This door closes the switchgear bay of a beading machine and carries its main switch and buttons.

Positions are from the opening's centre, seen from the front.
- Opening 393 wide x 479 mm high; the door's face lies flush with the 2 mm cabinet sheet.
- A foam seal, 10 mm wide, lies 1 mm inside the opening's edge. Its free surface is 18 mm behind the door's face, and it should be squeezed by 2 mm all round.
- Two weld-on hinges on the right, with their axis at x = 195.5, 7 mm in front of the face.
- A quarter-turn lock at x = -141.5, y = 0. Its M22 body has four flats, 20 mm across.
- Three 22 mm devices at x = -80, 0 and 80, y = 166.5, and the isolator at (0, -3.5). Each needs a 22.5 mm hole.
- An M6 weld stud on the door's back, at (70, -130), for the earth wire, since the main switch carries 400 V.
- Loose scale and dust; opened by hand.
- Yearly need: 60.

To press on the seal, the door needs an unbroken edge 20 mm behind its face. A shallow pan gives it: 2 mm DC01, laser cut, with four flanges folded back 20 mm. They squeeze the foam by 2 mm and also stiffen the sheet round its cut-outs.

The flanges leave a narrow gap at each corner. The corners are welded shut, since dust would otherwise pass there. Powder coating follows once the hinge halves and the earth stud are on. The stud is masked, so that the earth wire's lug meets bare metal.

The pan measures 389 x 475 mm, which leaves 2 mm all round in the opening. Its flanges then land 2 to 4 mm from the opening's edge, on the foam.

The lock's hole is a 22.5 mm circle cut off by four flats, 20.2 mm apart. They hold the lock's body when the key is turned. The four holes for the devices are plain 22.5 mm rounds.

All holes are cut with the blank, so 60 doors a year need no punch.

CAD program (OpenSCAD, mm):

```openscad
// Left door.

$fn = 96;

FOOT_T = 8;
TUBE = 30;
MULLION_W = 40;
MULLION_X = 443;
Z_DECK = 555;
DECK_T = 8;
SHEET = 2;
SHEET_R = 2;
Z_SILL = FOOT_T + TUBE;
Z_FRAME = Z_DECK - DECK_T;
Z_LINTEL = Z_FRAME - TUBE;
BAY_H = Z_LINTEL - Z_SILL;
Z_BAY = (Z_LINTEL + Z_SILL) / 2;
LEFT_BAY = [TUBE, MULLION_X - MULLION_W / 2];
DOOR_GAP = 2;
DOOR_DEPTH = 20;
CORNER_GAP = 0.3;
LOCK_INSET = 55;
LOCK_D = 22;
LOCK_FLATS = 20;
DEVICE_HOLE = 22.5;  // IEC 60947-5-1 devices of 22
BUTTON_PITCH = 80;
BUTTON_Z = 444;
ISOLATOR_Z = 274;
SIDES = [-1, 1];
eps = 0.01;

function span(bay) = bay[1] - bay[0];

// The lock's distance from the middle of its door.
function lock_x(bay) = LOCK_INSET - span(bay) / 2;

function door_halves(bay) = [span(bay) / 2 - DOOR_GAP, BAY_H / 2 - DOOR_GAP];

// A channel's outline, open downwards, with its top corners rounded.
module channel(half, top, radius, bottom) {
    hull() {
        for (s = SIDES)
            translate([s * (half - radius), top - radius])
                circle(radius);
        translate([-half, bottom])
            square([2 * half, top - radius - bottom]);
    }
}

// The section of a folded sheet whose outer face lies on y = 0.
module folded(half) {
    difference() {
        channel(half, 0, SHEET_R + SHEET, -DOOR_DEPTH);
        channel(half - SHEET, -SHEET, SHEET_R, -DOOR_DEPTH - eps);
    }
}

// The section of the two return flanges, below their bends.
module flanges(half) {
    bend = SHEET + SHEET_R;
    for (s = SIDES)
        translate([s * (half - SHEET / 2) - SHEET / 2, -DOOR_DEPTH])
            square([SHEET, DOOR_DEPTH - bend]);
}

// A folded sheet whose flanges reach on into the corners.
module fold(half, length) {
    linear_extrude(2 * length, center = true)
        folded(half);
    linear_extrude(2 * (length + SHEET_R - CORNER_GAP), center = true)
        flanges(half);
}

module lock_hole(bay) {
    translate([lock_x(bay), 0])
        intersection() {
            circle(LOCK_D / 2 + 0.25);
            square(LOCK_FLATS + 0.2, center = true);
        }
}

// A door with four return flanges, whose corners are welded shut, and the lock's hole; its face lies on z = 0.
module door_pan(bay) {
    w = door_halves(bay)[0];
    h = door_halves(bay)[1];
    bend = SHEET + SHEET_R;
    difference() {
        union() {
            rotate([90, 0, 0]) fold(w, h - bend);
            rotate([90, 0, 90]) fold(h, w - bend);
        }
        translate([0, 0, -SHEET - eps])
            linear_extrude(SHEET + 2 * eps)
                lock_hole(bay);
    }
}

BUTTONS = [for (k = [-1, 0, 1]) [k * BUTTON_PITCH, BUTTON_Z - Z_BAY]];
ISOLATOR_AT = [0, ISOLATOR_Z - Z_BAY];

difference() {
    door_pan(LEFT_BAY);
    for (at = concat(BUTTONS, [ISOLATOR_AT]))
        translate([at[0], at[1], -SHEET - eps])
            cylinder(d = DEVICE_HOLE, h = SHEET + 2 * eps);
}
```
